This part joins a servo to the turret of a desktop arm and keeps the turret from lifting or tilting. Heights are from the upper face of the base's 1.2 mm top sheet.

A plastic bearing ring with a 28 mm bore lies in that sheet, its upper face at +2.5. The turret's 1.5 mm feet rest there. They have a 10 mm centre hole, four 3.4 mm holes at (±6, ±6) and four 2.1 mm holes at (±11, ±3.5). Under the sheet goes a 1 mm plastic washer, 40 mm across, with 0.5 mm end play to leave.

From below comes the servo's round horn, 20 mm across and 2 thick, upper face at −7.3. Its centre screw stands 1.5 mm higher and is 5.4 across. It has two 2 mm holes at 8 mm radius. The servo's collar ends at −12.3, and standoffs stand 28 mm from the axis.

Stall torque is 0.39 N·m. We need 400 a year.

The main diameters share one axis, so I turn it from 6061 bar: journal, seats and pilot in one chucking, the horn's recess in a second.

A 27.9 mm journal runs in the ring. The 40 mm flange below has its upper face at −2.7, which leaves the washer its 0.5 mm. Tilting loads reach the base sheet there and not the servo. A 9.8 mm pilot centres the turret.

Torque goes through 2 mm dowels. The two at the horn see 0.39 / 0.016 = 24 N each. They are pressed into blind seats 5.5 mm deep, so they cannot creep inward.

The horn enters a recess 20.2 mm wide and 4.5 mm deep with a 1 mm lead-in. It is centred before the dowels meet its holes, which matters because this joint is closed blind. A 6 mm bore clears the horn's screw. Four M3 threads hold the turret's feet.

The part in build123d (millimetres):

```python
"""Swivel hub. Its underside is z = 0, which lies 11.3 below the upper face of the base's top sheet."""

from build123d import *

NEAR, FAR = -1, 1
SIDES = (NEAR, FAR)
STEEL = 1.2
SHEET = 1.5
SMALL_CHAMFER = 0.3
SERVO_GROMMET = 1.1  # flange of the rubber grommet on each face of an ear
HORN_TOP, HORN_THICK = 16.6, 2
HORN_DISC = 20
HORN_PIN_RADIUS = 8
FOOT_HEIGHT = 5
PILLAR = 50
DECK_STANDOFF = 25
PAN_TOP = FOOT_HEIGHT + STEEL
DECK_Z = PAN_TOP + PILLAR
BASE_TOP = DECK_Z + STEEL + DECK_STANDOFF
RING_HEIGHT = 2.5
RING_BORE = 28
TURRET_PILOT = 10
HUB_FLANGE, HUB_JOURNAL, HUB_PILOT, HUB_BORE = 40, RING_BORE - 0.1, TURRET_PILOT - 0.2, 6
THRUST_WASHER, SWIVEL_PLAY = 1, 0.5
TURRET_FLOOR = BASE_TOP + RING_HEIGHT
HUB_FLANGE_TOP = BASE_TOP - STEEL - THRUST_WASHER - SWIVEL_PLAY
SWIVEL_SERVO_Z = DECK_Z + STEEL + SERVO_GROMMET
HUB_RECESS, HUB_RECESS_DEPTH, HUB_LEAD_IN, HUB_HORN_GAP = HORN_DISC + 0.2, 4.5, 1, 0.5  # centres the horn before the drive pins meet it
HUB_BOTTOM = SWIVEL_SERVO_Z + HORN_TOP + HUB_HORN_GAP - HUB_RECESS_DEPTH
HUB_FLANGE_HEIGHT, HUB_HEIGHT = HUB_FLANGE_TOP - HUB_BOTTOM, TURRET_FLOOR - HUB_BOTTOM
HUB_SCREWS = [(x * 6, y * 6) for x in SIDES for y in SIDES]
DOWEL_PRESS = 1.98
DOWEL_LENGTH = 8
DOWEL_DEPTH = DOWEL_LENGTH - HUB_HORN_GAP - HORN_THICK  # each dowel stops on the end of its reamed seat
DOWEL_DRILL, DOWEL_DRILL_DEPTH = 1.8, DOWEL_DEPTH + 0.5
DRIVE_PINS = [(x * HORN_PIN_RADIUS, 0) for x in SIDES]
CHEEK_DOWELS = [(x * 11, y * 3.5) for x in SIDES for y in SIDES]
UP = (Align.CENTER, Align.CENTER, Align.MIN)

with BuildPart() as hub:
    Cylinder(HUB_FLANGE / 2, HUB_FLANGE_HEIGHT, align=UP)
    Cylinder(HUB_JOURNAL / 2, HUB_HEIGHT, align=UP)
    Cylinder(HUB_PILOT / 2, HUB_HEIGHT + SHEET, align=UP)
    chamfer([rims.sort_by(SortBy.RADIUS)[-1] for rims in hub.edges().filter_by(GeomType.CIRCLE).group_by(Axis.Z)], SMALL_CHAMFER)
    Hole(HUB_BORE / 2)
    Cylinder(HUB_RECESS / 2, HUB_RECESS_DEPTH, align=UP, mode=Mode.SUBTRACT)
    chamfer(hub.edges().group_by(Axis.Z)[0].sort_by(SortBy.RADIUS)[0], HUB_LEAD_IN)
    with BuildSketch(Plane.XY.offset(HUB_RECESS_DEPTH)):
        with Locations(*HUB_SCREWS):
            Circle(3 / 2)
    extrude(amount=HUB_HEIGHT, mode=Mode.SUBTRACT)
    with Locations(*[Pos(x, y, HUB_RECESS_DEPTH) * Rot(180, 0, 0) for x, y in DRIVE_PINS], *[Pos(x, y, HUB_HEIGHT) for x, y in CHEEK_DOWELS]):
        CounterBoreHole(DOWEL_DRILL / 2, DOWEL_PRESS / 2, DOWEL_DEPTH, DOWEL_DRILL_DEPTH)

result = hub.part
```
